Swinging scoops on a fan ring each turn on a pair of sleeves, one either side of the ring. Design the sleeve.

The datum is the ring's mid-plane. The ring is 7.94 mm thick, with a reamed 16 mm hole whose mouths are chamfered 0.5 mm. The scoop is a U, 44 mm wide over walls 3.4 mm thick, with 24.6 mm holes; it needs 2 mm of end play in all. An M10 bolt passes through both sleeves and clamps them to the ring with about 32 kN, while the scoop must stay free.

At 3,000 rpm a scoop pulls outward with 8.8 kN, half on each sleeve, 16.3 mm from the ring's face. It also rocks constantly, in dust and without grease. The bolt must not be what locates the sleeve. Sixteen go into each machine, so 1,920 a year.

Wear and a 4.4 kN side pull decide this part. It is turned from 16MnCr5 bar, case hardened 0.4 mm deep to 56 HRC and blackened: a hard skin over a tough core.

The journal is 24 mm in diameter, 0.6 mm under the scoop's hole. Its length is (44 + 2 - 7.94) / 2 = 19 mm, which gives the end play when everything is clamped. A flange 34 mm across and 3 mm thick keeps the scoop on.

A 15.85 mm spigot in the ring's hole takes the pull, so neither friction nor the bolt has to. It is 3.6 mm long and stops 0.4 mm short of mid-plane, so the two spigots never touch. The 0.5 mm fillet at its root sits in the hole's chamfer.

The pull tips the sleeve with 4.4 x 16.3 = 72 Nm. Its end face lifts at about 32 x 4.5 = 144 Nm. The bore is 10.5 mm.

CAD program (FreeCAD, mm):

```python
"""Paddle sleeve. Z = 0 is the flange's outer face, and Z points to the ring, whose mid-plane is at Z = 26."""

import FreeCAD as App
import Part
from FreeCAD import Vector

BUSH_FILLET, BUSH_CHAMFER = 0.5, 0.3
SPIGOT_PLAY = 0.15
SPIGOT_GAP = 0.4
RING_T = 7.94
LOBE_HOLE = 16
PADDLE_W = 44
SLEEVE_D, SLEEVE_FLANGE, SLEEVE_FLANGE_T, SLEEVE_BORE, PADDLE_PLAY = 24, 34, 3, 10.5, 2
SLEEVE_L = (PADDLE_W + PADDLE_PLAY - RING_T) / 2


def flanged(flange_d, flange_l, body_d, body_l, bore, spigot_d=0, spigot_l=0):
    """A spigot stands on the body's end, or under the flange if its length is negative."""
    seat = flange_l + body_l if spigot_l > 0 else 0
    bottom = min(0, spigot_l)
    top = flange_l + body_l + max(0, spigot_l)
    part = Part.makeCylinder(flange_d / 2, flange_l).fuse(
        Part.makeCylinder(body_d / 2, body_l, Vector(0, 0, flange_l))
    )
    roots = [(body_d / 2, flange_l)]
    if spigot_d:
        disc = Part.Face(Part.Wire(Part.makeCircle(spigot_d / 2, Vector(0, 0, seat))))
        part = part.fuse(disc.extrude(Vector(0, 0, spigot_l)))
        roots.append((spigot_d / 2, seat))

    def is_root(edge):
        return any(
            abs(edge.Curve.Radius - r) < 1e-4 and abs(edge.Curve.Center.z - z) < 1e-4
            for r, z in roots
        )

    def circles(shape):
        return [e for e in shape.Edges if isinstance(e.Curve, Part.Circle)]

    part = part.makeFillet(BUSH_FILLET, [e for e in circles(part) if is_root(e)])
    rim = [e for e in circles(part) if abs(e.Curve.Center.z - top) < 1e-4]
    part = part.makeChamfer(BUSH_CHAMFER, rim)
    return part.cut(Part.makeCylinder(bore / 2, top - bottom, Vector(0, 0, bottom)))


SLEEVE_SPIGOT = (LOBE_HOLE - SPIGOT_PLAY, RING_T / 2 - SPIGOT_GAP)

result = flanged(SLEEVE_FLANGE, SLEEVE_FLANGE_T, SLEEVE_D, SLEEVE_L, SLEEVE_BORE, *SLEEVE_SPIGOT)
Part.show(result)
```
